The upper bearing of a steering pinion drops into its housing from above. This part keeps it there while the pinion's shaft passes through.

Measured from the shaft's axis, on the housing's flat top face:

- The ball bearing is 15 x 35 x 11 mm, flush with the face. Its inner ring, about 22 mm across, turns and must stay free.
- Two M5 threads lie 24 mm to either side of the axis.
- The housing's face is 64 mm wide along the line of the threads.
- The teeth are straight and give no thrust. Allow 200 N of push or pull along the shaft from the steering column.
- It must come off for service.
- One is needed a year.

All this piece has to do is overlap the outer ring and leave the inner one alone. A plate laser-cut from 3 mm 5052 sheet does that, with two screws.

The centre hole is 29 mm. It laps the 35 mm outer ring by 3 mm all round and leaves about 3.5 mm free round the turning inner ring. At 200 N the lip's shear area of 3.14 x 29 x 3 = 273 mm² sees less than 1 MPa. Bending between the screws asks far more. With the whole load at the middle of their 48 mm span, the moment is 200 x 48 / 4 = 2400 Nmm. The two 7.5 mm strips beside the hole have a section modulus of 15 x 3² / 6 = 22.5 mm³, so they see at most 107 MPa. The sheet must be of H32 temper, which yields at about 160 MPa or more.

The plate is 64 mm long, like the housing's face, and 44 mm wide, so that 7.5 mm of metal remains beside the hole. The screw holes are 5.5 mm, and the corners are rounded to 14 mm.

CAD program (CadQuery, mm):

```python
"""Pinion cover."""

import cadquery as cq

CLEAR = {3: 3.4, 4: 4.5, 5: 5.5, 6: 6.6, 8: 9, 10: 11, 12: 13}  # clearance holes, ISO 273
GEAR_BOX_W = 64
COVER_SCREWS = [(24, 0), (-24, 0)]
RACK_BRACKET_T = 3

result = (
    cq.Workplane("XY")
    .rect(GEAR_BOX_W, 44)
    .extrude(RACK_BRACKET_T)
    .edges("|Z")
    .fillet(14)
    .faces(">Z")
    .workplane(origin=(0, 0, RACK_BRACKET_T))
    .hole(29)
    .pushPoints(COVER_SCREWS)
    .hole(CLEAR[5])
)
```
